This upright has two jobs in a shaker: it carries one corner of the guide frame, and its inside is the air reservoir for a load spring. It needs at least 5 L.

It is welded airtight between two flanges, each 19.05 mm thick, whose outer faces are 542 mm apart. From the common axis, each flange has a 6 mm air hole at 45 mm, which must open inside, and four M16 bolts at ±82 mm in both directions. The nuts are 24 mm across flats and need room for a spanner.

Air pressure is 0.4 MPa in use; design for 0.6 MPa. The axial load is 10 kN down, with up to 24 kN added or taken away at resonance. 48 a year, indoors.

Round tube suits both jobs: it holds pressure without bending and needs only two saw cuts. S235 welds readily to the flanges.

The length is 542 less two flanges, 503.9 mm. At 139.7 mm outside and 9.525 mm in the wall, the bore is 120.65 mm. That holds 5.8 L and takes in the air holes with 12 mm to spare. Outside, 32 mm remain to the corners of the nuts for weld and spanner.

Stress is small. 0.6 MPa gives 3.8 MPa round the wall, and 34 kN on 3895 mm² gives 8.7 MPa. The thick wall serves stiffness and a sound weld.

CAD program (build123d, mm):

```python
"""Upper column."""

from build123d import *

HIGH = (Align.CENTER, Align.CENTER, Align.MAX)
T19 = 19.05
DRILL_POINT = 0.3  # height of a 118 degree point, in diameters
REAMER_STOP = 0.6  # short of a flat floor
COLUMN_D = 139.7
COLUMN_WALL = 9.525
UPPER_COLUMN = 542


def drill(*patterns):
    """Cuts hole patterns into the part that is being built."""
    for holes in patterns:
        with Locations(*[Plane(mouth, z_dir=-Vector(holes.way)) for mouth in holes.at]):
            Cylinder(holes.d / 2, holes.depth, align=HIGH, mode=Mode.SUBTRACT)
            if holes.ream:
                Cylinder(holes.ream / 2, holes.depth - REAMER_STOP * holes.flat, align=HIGH, mode=Mode.SUBTRACT)
            if holes.thread:
                Cylinder(holes.thread / 2, holes.tap_depth, align=HIGH, mode=Mode.SUBTRACT)
            if holes.sink:
                Cone(0, holes.sink / 2, holes.sink / 2, align=HIGH, mode=Mode.SUBTRACT)
            if not (holes.through or holes.flat):
                with Locations((0, 0, -holes.depth)):
                    Cone(0, holes.d / 2, DRILL_POINT * holes.d, align=HIGH, mode=Mode.SUBTRACT)


d = COLUMN_D
length = UPPER_COLUMN - 2 * T19
bore = COLUMN_D - 2 * COLUMN_WALL
holes = ()

with BuildPart() as part:
    with BuildSketch():
        Circle(d / 2)
        if bore:
            Circle(bore / 2, mode=Mode.SUBTRACT)
    extrude(amount=length)
    drill(*holes)

result = part.part
```
